A toothed belt drives a ball screw at up to 2,250 rpm on top of a packing machine, and this part covers the belt and both pulleys. It stands on a flat plate; count from the screw's axis and the plate's face. The screw's pulley has flanges 68 mm across, and the screw's end stands out 34 mm. The motor's pulley, with 52 mm flanges, lies 47 mm to one side and 245 mm below, and can be shifted 2 mm up or down. Behind the plate the motor sits in a round barrel of 125 mm outside diameter on the same axis, and the cover should close that barrel off neatly. The plate has M5 threads at (11.75, -61.25) and (32.9, -171.5), between the belt's two runs. On the motor's side its edge lies at x = 40 down to y = -66, and at x = 54 from y = -85 to the round of the barrel; the foot between them rests on a beam. This beam passes the plate from x = 62 outward, between y = -85 and -145. A rail crosses 45 mm before the plate's face, between y = -145 and -205. Forty sets are built a year.

The shape joins a domed cap to a flat shell that rises from it. Forty a year will not pay for a mould, and folded sheet cannot make the dome, so it is sintered in PA12 as one piece.

Walls are 2 mm. The shell is 39 mm deep, 37 mm inside, which clears the screw's end by 3 mm. Round the large pulley its inner radius is 35.3 mm, against 34 mm for the flange.

The dome continues the motor's barrel at 125 mm diameter, is 44 mm high and has a 42 mm edge radius. Inside it the motor's pulley has ample room for its 2 mm shift.

Two posts, 12 mm thick, stand on the line between the axes, at least 17 mm from the belt. They reach from the plate to the roof, so the long M5 screws press on solid posts and not on the thin shell. The lower screw's head, 5 mm high, ends 1 mm short of the rail, so the cover is screwed on before the drive is mounted, and the drive must come off before the cover can.

The shell passes the beam with 0.6 mm to spare, but it overhangs the given edge of the plate on that side, and would be open there from behind. One gap, between y = -26 and -66, would be up to 5.4 mm wide; the other, between y = -112 and -185, would grow to 10.5 mm, enough for a fingertip, and the belt runs only 8.5 mm inside. A lip on the cover cannot close them, as it would have to pass the belt when the cover is put on. So the plate's designer is asked to widen the plate to the cover's outline, with its edge running from (40, -14) to (48.5, -66) and from (54, -100) to (68, -186). That closes both gaps, and the new edge passes the beam with 0.7 mm to spare. The cover is to run only on a plate so widened.

The model, in OpenSCAD:

```openscad
// Traverse belt guard. The domed nose of the motor's barrel, and a shell round the belt that rises from it.

$fn = 180;
eps = 0.01;

CLEAR_5 = 5.5;  // ISO 273 hole
TOOTH = 5;
MOTOR_TEETH = 30;
SCREW_TEETH = 40;
TRAVERSE_MOTOR = [47, -245];
HOOD_D = 125;
GUARD_DEPTH = 39;
GUARD_WALL = 2;
NOSE_L = 44;  // the belt guard ends the motor's barrel in a dome
NOSE_R = 42;
BOSS_D = 12;

function tip_radius(teeth) = round((teeth * TOOTH / (2 * PI) - 0.57) * 100) / 100;

wheels = [
    [0, 0, tip_radius(SCREW_TEETH) + 6],
    [TRAVERSE_MOTOR.x, TRAVERSE_MOTOR.y, tip_radius(MOTOR_TEETH) + 7]
];
screws = [for (k = [0.25, 0.7]) TRAVERSE_MOTOR * k];

// What a belt encloses on wheels (x, y, radius)
module wrapped(wheels, grow) {
    hull()
        for (w = wheels)
            translate([w.x, w.y])
                circle(w[2] + grow);
}

// A barrel from z = -drop up to a domed end
module nose(d, length, radius, drop) {
    rotate_extrude()
        polygon([
            [0, -drop],
            [d / 2, -drop],
            for (a = [0:2:90])
                [d / 2 - radius + radius * cos(a), length - radius + radius * sin(a)],
            [0, length]
        ]);
}

module guard(inset, drop = 0) {
    translate(TRAVERSE_MOTOR)
        nose(HOOD_D - 2 * inset, NOSE_L - inset, NOSE_R - inset, drop);
    translate([0, 0, -drop])
        linear_extrude(GUARD_DEPTH - inset + drop)
            wrapped(wheels, -inset);
}

difference() {
    union() {
        difference() {
            guard(0);
            guard(GUARD_WALL, eps);
        }
        for (spot = screws)
            translate(spot)
                cylinder(d = BOSS_D, h = GUARD_DEPTH);
    }
    for (spot = screws)
        translate([spot.x, spot.y, -eps])
            cylinder(d = CLEAR_5, h = GUARD_DEPTH + 2 * eps);
}
```
